- Hangs a camera's pan motor under a carrier plate and covers its driver board.
- Datum: the pan axis at the motor's base face, z up.
- Motor: 38 mm across, hanging down 15 mm. Three M2.5 threads on a 26 mm circle, one of them aft. Its leads come up 15.5 mm forward of the axis, and a 12 mm magnet ring stands 3 mm above the base.
- Board: 38 mm across, holes 30 mm apart, left and right, lower face at z = 5. Its cable arrives from aft.
- Carrier: underside at z = 16, three 2.6 mm holes on a 48 mm circle, one of them forward. Through a 14 mm hole in its middle, open to the sky, the camera's video cable comes up from the motor's hollow shaft.
- A fixed plate at z = −1 to 1 has a 58 mm hole, in which the unit sways on rubber.
- Below, at z = −15, a bridge turns with the motor. Its 5 mm peg, 25.5 mm out, reaches up to z = −7 and points right when the camera looks ahead. It must be stopped 165° either way.
- Load: 24 N hanging at 3 g, 0.15 N m.
- Showers. 100 a year.

Board, motor and stop all refer to one axis, so one printed PA12 piece holds them.

- A 2.5 mm web at the base face carries the motor. It has a 14 mm hole for the magnet ring and one for the motor's leads. Two posts on it hold the board at z = 5, which is 2 mm above the ring.
- The wall is 2 mm thick and 44 mm outside, so the unit can sway 7 mm in the plate's hole. It runs down over the motor and ends 3 mm above the bridge, where it sheds drops.
- A 15 mm slot aft lets the cable in.
- Left open, the carrier's 14 mm hole would let rain fall onto the board. The carrier's designer is asked to close it with a slit rubber grommet for a 14 mm hole in a 2 mm plate. Its 1.5 mm bore lets the 1.1 mm video cable turn as the camera pans, and its rim has room inside this housing's wall, which is 40 mm across. The board's designer is asked for an acrylic coating, with the plugs masked, against the drops that still creep in.
- Three bosses outside the wall take 2.2 mm thread-forming screws from the carrier.
- The stop is a round lug on the left, 25.5 mm out. At 165° the peg's centre is 2 × 25.5 × sin 7.5° = 6.7 mm from the lug's. With a 5 mm peg, the lug must be 8.3 mm across. The motor's 0.15 N m presses on it with only 6 N.

CAD program (FreeCAD, mm):

```python
"""Pan housing, drawn upside down: the origin is the brief's datum, but z points down and y aft.

BELLY, RAIL_Z, BRIDGE_Z, PAN_STOP_Z, PAYLOAD_TOP and CARRIER_Z are heights on the aircraft, z up, where the datum lies at 433.
"""

import math
import FreeCAD as App
import Part
from FreeCAD import Vector

CLEAR = {2.2: 2.6, 2.5: 2.9, 2.9: 3.4, 3: 3.4, 4: 4.5}  # clearance hole for each screw
PILOT = {2.2: 1.7, 2.9: 2.3}  # for thread-forming screws in PA12
BELLY = 484
RAIL_Z = 459
DAMPER_H = 15
PAYLOAD_TOP = 2 * RAIL_Z - BELLY
PAN_RANGE = (-165, 165)
PAN_STOP_R, PAN_PEG_D, PAN_STOP_Z = 25.5, 5, (421, 427)  # a peg on the bridge meets a lug on the housing before the leads wind up
GM_D = 38
GM_H = 15
GM_BASE_SCREWS = [(13, a) for a in (90, 210, 330)]
DRIVER_R, DRIVER_SCREWS, DRIVER_GAP, WEB = 19, (-15, 15), 5, 2.5
GM_LEAD = (0, -15.5)
GM_LEAD_D = 4.5
YOKE_R = 22
BRIDGE_Z = (404, 418)
PAN_SCREWS = [(24, a) for a in (90, 210, 330)]
UP = Vector(0, 0, 1)
DOWN = Vector(0, 0, -1)


def polar(spots):
    return [(r * math.cos(math.radians(a)), r * math.sin(math.radians(a))) for r, a in spots]


def rod(d, at, way, length):
    return Part.makeCylinder(d / 2, length, Vector(*at), way)


CARRIER_Z = PAYLOAD_TOP + DAMPER_H


def motor_seat(body):
    """Holes for a gimbal motor in the web under z = 0, and two posts for its driver."""
    posts = [rod(5.5, (x, 0, -WEB), DOWN, DRIVER_GAP - WEB) for x in DRIVER_SCREWS]
    holes = [rod(14, (0, 0, 0), DOWN, WEB), rod(GM_LEAD_D, (*GM_LEAD, 0), DOWN, WEB)]
    holes += [rod(CLEAR[2.5], (*spot, 0), DOWN, WEB) for spot in polar(GM_BASE_SCREWS)]
    holes += [rod(PILOT[2.2], (x, 0, -DRIVER_GAP), UP, DRIVER_GAP) for x in DRIVER_SCREWS]
    return body.fuse(posts).cut(holes)


PAN_HOUSING_H = CARRIER_Z - BRIDGE_Z[1] - GM_H
PAN_LUG_D = 4 * PAN_STOP_R * math.sin(math.radians(180 - PAN_RANGE[1]) / 2) - PAN_PEG_D


def make_pan_housing():
    screws = [(x, -y, -PAN_HOUSING_H) for x, y in polar(PAN_SCREWS)]
    lug_at = (-PAN_STOP_R, 0, BRIDGE_Z[1] + GM_H - PAN_STOP_Z[1])

    body = rod(2 * YOKE_R, (0, 0, -PAN_HOUSING_H), UP, PAN_HOUSING_H + GM_H - 3)
    body = body.fuse([rod(6.5, at, UP, 10.5) for at in screws]
                     + [rod(PAN_LUG_D, lug_at, UP, PAN_STOP_Z[1] - PAN_STOP_Z[0])])

    motor_room = rod(GM_D + 2, (0, 0, 0), UP, GM_H)
    driver_room = rod(2 * (DRIVER_R + 1), (0, 0, -WEB), DOWN, PAN_HOUSING_H)
    body = body.cut([motor_room, driver_room] + [rod(PILOT[2.2], at, UP, 8.5) for at in screws])

    plug = Part.makeBox(15, YOKE_R + 1, PAN_HOUSING_H - DRIVER_GAP, Vector(-7.5, 0, -PAN_HOUSING_H))
    body = body.cut(plug)  # the plug's way in
    return motor_seat(body).removeSplitter()


result = make_pan_housing()
Part.show(result)
```
